- In a microscope's fine focus, this part passes the movement of a cone on to the focusing slide. A knob turn moves the cone's flank 0.2 mm; the slide must move less than that, and at least 1.5 mm in all.
- Datum: a fixed 2 mm cross pin in a blind bore of 8 mm, which runs from 12 mm in front of the pin to 15 mm behind it. The part is put in from the front.
- Behind: the screw that carries the cone crosses 10 mm from the pin and 6 mm above it. The cone is 8.8 mm across at mid-travel and presses down, moving 1 mm either way.
- In front: a flat hardened anvil, 3 mm across and centred 9.4 mm from the pin, rests 2 mm above the pin's axis.
- The anvil presses down with about 34 N: 15 N of tube and head, 4 N of slide and knobs, 15 N of spring.
- Half a micrometre matters, so no play and little wear.
- Greased, enclosed, dry. 300 a year.

A nose 9 mm in front of the pin and a contact 10 mm behind it give 0.2 x 9 / 10 = 0.18 mm a turn, and 1.8 mm over the cone's 2 mm.

Both contacts are small and slide under load, so the lever is 42CrMo4, turned, hardened, ground and oiled.

- The nose is a 4 mm ball, so it meets the flat anvil cleanly while the lever rocks 5.7 degrees each way.
- The tail is a 3 mm round rod that crosses the cone and runs 2.5 mm past it.
- A 7.8 mm ball surrounds the pin. It centres the lever in the 8 mm bore with 0.1 mm all round, and still lets it rock.
- The pin hole is 2.1 mm, an easy fit. Anvil and cone both press down, so the lever always lies on the same side of the pin and the clearance adds no play.
- The tail carries 34 x 9 / 10 = 31 N. Where it leaves the ball, 31 x 6.4 / 2.65 = 75 MPa, far below what the hardened steel bears.

The part in FreeCAD (millimetres):

```python
"""Fine lever, drawn standing on its nose. The origin is the middle of the pin, x runs along the pin, and z points to the back."""

import FreeCAD as App
import Part
from FreeCAD import Vector

LEVER_D = 3
LEVER_ROOM = 8
LEVER_NOSE = 9
NOSE_D = 4
PIN_D = 2
X = Vector(1, 0, 0)

nose = Vector(0, 0, -LEVER_NOSE)
lever = Part.makeCylinder(LEVER_D / 2, LEVER_NOSE + 12.5, nose)
lever = lever.multiFuse([
    Part.makeSphere(LEVER_ROOM / 2 - 0.1),
    Part.makeSphere(NOSE_D / 2, nose),
]).removeSplitter()
pin_hole = Part.makeCylinder((PIN_D + 0.1) / 2, 10, Vector(-5, 0, 0), X)
lever = lever.cut(pin_hole)  # the load always lies on one side of the pin

result = lever
Part.show(result)
```
